Four state lamps in a charging box sit on a circuit board well below the lid. Each needs a part that carries its light to the outside; that is 120,000 a year.

Take the lid's inner face as zero. The lid is 2.5 mm thick, of polycarbonate, with a 3 mm hole over each lamp. A printed film is stuck flat over the outside afterwards, so nothing may stand proud there. The board's upper face is 8 mm below zero, and the lowest 2 mm above it belong to the lamp. Stiffening ribs of the lid stand 9.1 mm from the hole's axis at the nearest, and the lamps are 20 mm apart.

The part goes in from inside before the board is fitted, and carries no load. Air in the box reaches about 65 °C.

Light from a bare lamp would spread over 8 mm before it met a 3 mm hole, and most would be lost in the box. So a clear post comes down to 2 mm above the board and leads the light up.

I mould it in clear polycarbonate, in a polished tool. It stands the 65 °C and expands with the lid, which is of the same plastic.

The stem is 2.8 mm across in the 3 mm hole and 2.5 mm long, so it ends flush under the film. A flange 7 mm across and 1.5 thick stops against the lid's inner face and sets that height. It also gives about 31 mm² round the hole for adhesive: π/4 x (7² - 3²). Below it the post tapers from 3.0 to 2.6 mm, which lets it leave the tool without scuffing its sides.

The model, in build123d:

```python
"""Light guide."""

from build123d import *

PANEL_Z = 51.5
CEILING = 49
LED_D = 3
FACE_Z = 41
GUIDE_D, GUIDE_T = 7, 1.5


def pegs(points, z0, z1, d0, d1=None, mode=Mode.ADD):
    """Round bosses or holes along z, d0 across at z0 and d1 at z1."""
    with Locations(*[(x, y, (z0 + z1) / 2) for x, y in points]):
        if d1:
            Cone(d0 / 2, d1 / 2, z1 - z0, mode=mode)
        else:
            Cylinder(d0 / 2, z1 - z0, mode=mode)


with BuildPart() as guide:
    pegs([(0, 0)], -GUIDE_T, 0, GUIDE_D - 0.1, GUIDE_D)
    pegs([(0, 0)], 0, PANEL_Z - CEILING, LED_D - 0.2)
    pegs([(0, 0)], FACE_Z + 2 - CEILING, -GUIDE_T, 2.6, LED_D)

result = guide.part
```
